One side of a spraying drone's landing gear: two legs and the skid that joins them.

- Datum: middle of the skid, level with the feet's centre line; x fore and aft, y up in the frame's plane. The frame stands leaning 7° inward.
- Feet: rubber sleeves for 25 mm round stock, 34 mm outside, 44 mm long, centred at x = ±228, y = 0.
- Leg sockets: bored 25.25 mm. The legs end at x = ±206.5, y = 546, leaning 14° towards the middle as they rise. An M5 bolt crosses each leg 51 mm below its end; it lies level, its outer end turned 26° from straight across towards the frame's middle.
- Crossbar clamps: centred on the legs at x = ±306.7, y = 144, each with two M4 bolts 23 mm either side along the leg, square to leg and crossbar.
- Load: 471 N up at each foot in a hard landing.
- Ground: stubble and clods.
- Quantity: 4,000 a year.

One bent tube makes both legs and the skid, with no joint near the ground. I use 25 × 1.5 mm 6061.

All six bends share a 70 mm radius, so one bending die serves. The outer fibre stretches 12.5 / 70 = 18%, too much for hardened 6061. The tube is therefore bent on a mandrel in the softer T4 temper, which stretches about 22%, then aged to T6, drilled in a jig and anodised. Annealed tube won't do: ageing alone doesn't harden it.

The skid rises 29 mm between the feet. That leaves about 33 mm over the ground; a straight skid would leave 4.5 mm and rest on the first clod.

The worst section is at the lower clamp bolt, 84 mm from the foot's line of load: 471 × 84 / 465 mm³ = 85 MPa, net of the hole. The hole's edge sees roughly 190 MPa, below the yield of about 275. The leg's lean brings its top back almost over the foot, so little fore-and-aft bending reaches the socket.

The part in CadQuery (millimetres):

```python
"""Landing frame."""

import math
import cadquery as cq

BELLY = 519
BODY_H = 55
WALL = 3.5
DECK = BELLY + BODY_H
SCREW_HOLE_D = 4.5
LEG_D, LEG_WALL, LEG_BEND, LEG_LEAN, LEG_SPLAY = 25, 1.5, 70, 14, 7
FOOT_D = 34
FOOT_AT = 228
FOOT_FLAT = 50
ARCH_SLOPE = 24
ARCH_RAMP = 42
BAR_Z = 160
TEE_BOLTS = 23
SOCKET_FLOOR = 12
SOCKET_BOLT = 63


def sin(angle):
    return math.sin(math.radians(angle))


def cos(angle):
    return math.cos(math.radians(angle))


# x along the skid, y up its plane
KNEE = cq.Vector(FOOT_AT + FOOT_FLAT / 2 + LEG_BEND * cos(LEG_LEAN), LEG_BEND * (1 + sin(LEG_LEAN)), 0)
UPRIGHT = cq.Vector(0, cos(LEG_SPLAY), sin(LEG_SPLAY))  # the vertical, seen from the splayed skid
ACROSS = cq.Vector(0, -sin(LEG_SPLAY), cos(LEG_SPLAY))  # level, from skid to skid


def up_leg(z):
    """The length of leg from its bend up to this height."""
    return ((z - FOOT_D / 2) / cos(LEG_SPLAY) - KNEE.y) / cos(LEG_LEAN)


def on_leg(z, end=1):
    return cq.Vector(end * (KNEE.x - up_leg(z) * sin(LEG_LEAN)), KNEE.y + up_leg(z) * cos(LEG_LEAN), 0)


ARCH_HALF = FOOT_AT - FOOT_FLAT / 2 - 2 * LEG_BEND * sin(ARCH_SLOPE) - ARCH_RAMP * cos(ARCH_SLOPE)
ARCH_H = 2 * LEG_BEND * (1 - cos(ARCH_SLOPE)) + ARCH_RAMP * sin(ARCH_SLOPE)
LEG_L = up_leg(DECK - WALL) - SOCKET_FLOOR
SKID_HALF = ((ARCH_HALF, -ARCH_SLOPE), (ARCH_RAMP, ARCH_SLOPE), (FOOT_FLAT, 90 + LEG_LEAN), (LEG_L, 0))  # a straight, then a bend


def skid_holes():
    """Middle and direction of the bolt holes for sockets and tees, in the landing frame."""
    for end in (-1, 1):
        down = cq.Vector(end * sin(LEG_LEAN), -cos(LEG_LEAN), 0)
        yield on_leg(DECK - WALL, end) + down * SOCKET_BOLT, down.cross(UPRIGHT).normalized(), 5.5
        for along in (-TEE_BOLTS, TEE_BOLTS):
            yield on_leg(BAR_Z, end) + down * along, ACROSS.cross(down).normalized(), SCREW_HOLE_D


heading, path = 0, cq.Workplane("XY").moveTo(0, ARCH_H)
for length, bend in SKID_HALF:
    path = path.polarLine(length, heading)
    if bend:
        chord = 2 * LEG_BEND * sin(abs(bend) / 2)
        path = path.tangentArcPoint((chord * cos(heading + bend / 2), chord * sin(heading + bend / 2)))
        heading += bend

frame = (
    cq.Workplane("YZ", origin=(0, ARCH_H, 0))
    .circle(LEG_D / 2)
    .circle(LEG_D / 2 - LEG_WALL)
    .sweep(path)
    .mirror("YZ", union=True)
)
for at, along, d in skid_holes():
    frame = frame.cut(cq.Workplane(obj=cq.Solid.makeCylinder(d / 2, 2 * LEG_D, at - along * LEG_D, along)))

result = frame
```
